Inside a servo motor, a part is needed to keep the hub of a permanent magnet brake at a set distance from the front bearing.

- It turns with the shaft, which is 20.01 mm across, at up to 3,000 rpm.
- Its ends bear on a 20 x 26 mm shim at the bearing and on the flat face of the brake hub. These faces are 28.85 mm apart.
- It passes through the brake's stationary inner pole, whose bore is 27 mm. Flux that strays into the shaft weakens the brake.
- End load: about 70 N, from a bearing spring and the brake's own spring.
- It slides on from the shaft's front, hub end first.
- The final brake gap is set with the shim.
- Yearly need: 20,000.

Strength hardly matters here. The load of 70 N on the smaller end face, about 116 mm², is 0.6 MPa. The magnet decides the material: a steel sleeve would offer the brake's flux an easy path beside the pole, so I use aluminium 6061.

The sleeve is turned from tube, parted off and faced to 28.85. Its bore of 20.1 slides over the shaft. The outside is 24, which leaves 1.5 all round to the stationary pole and a wall of 1.95. That wall gives the shim and the hub a full ring to bear on.

The end that goes on first has a 0.3 chamfer in its bore. The shim takes up what remains of the length error, so the sleeve itself isn't ground.

CAD program (build123d, mm):

```python
"""Brake spacer. Its hub end lies at Z = 0 and Z points to the bearing; the places below count the other way, rearwards from the motor's flange face."""

from build123d import *

FRONT_BEARING, FRONT_BEARING_AT = (20, 42, 12), 14.5  # 6004, fixed
FRONT_BEARING_END = FRONT_BEARING_AT + FRONT_BEARING[2]
BRAKE_PILOT_L = 2.5
BRAKE_AT = FRONT_BEARING_END + BRAKE_PILOT_L
BRAKE_L = 23
ARMATURE_T, LEAF_T = 3, 0.5
BRAKE_GAP = 0.15
SHIM_T = 0.3  # picked by gauge before the rotor is pressed in: one behind the inner ring sets the gap, one in front fills the room to the circlip
ARMATURE_AT = BRAKE_AT + BRAKE_L + BRAKE_GAP
BRAKE_HUB_AT = ARMATURE_AT + ARMATURE_T + LEAF_T
BRAKE_SPACER_D, BRAKE_SPACER_BORE, BRAKE_SPACER_L = 24, 20.1, BRAKE_HUB_AT - FRONT_BEARING_END - SHIM_T


def half_section(*points, radius=0):
    """A half section of (radius, z) points, to be revolved about Z."""
    with BuildSketch(Plane.XZ) as sketch:
        Polygon(*points, align=None)
        if radius:
            fillet(sketch.vertices(), radius)
    return sketch.sketch


def ring_section(bore, outside, start, end):
    return half_section((bore / 2, start), (outside / 2, start), (outside / 2, end), (bore / 2, end))


bore = BRAKE_SPACER_BORE
outside = BRAKE_SPACER_D
length = BRAKE_SPACER_L

with BuildPart() as sleeve:
    revolve(ring_section(bore, outside, 0, length), Axis.Z)
    chamfer(sleeve.edges().filter_by(GeomType.CIRCLE).group_by(SortBy.RADIUS)[0].sort_by(Axis.Z)[0], 0.3)

result = sleeve.part
```
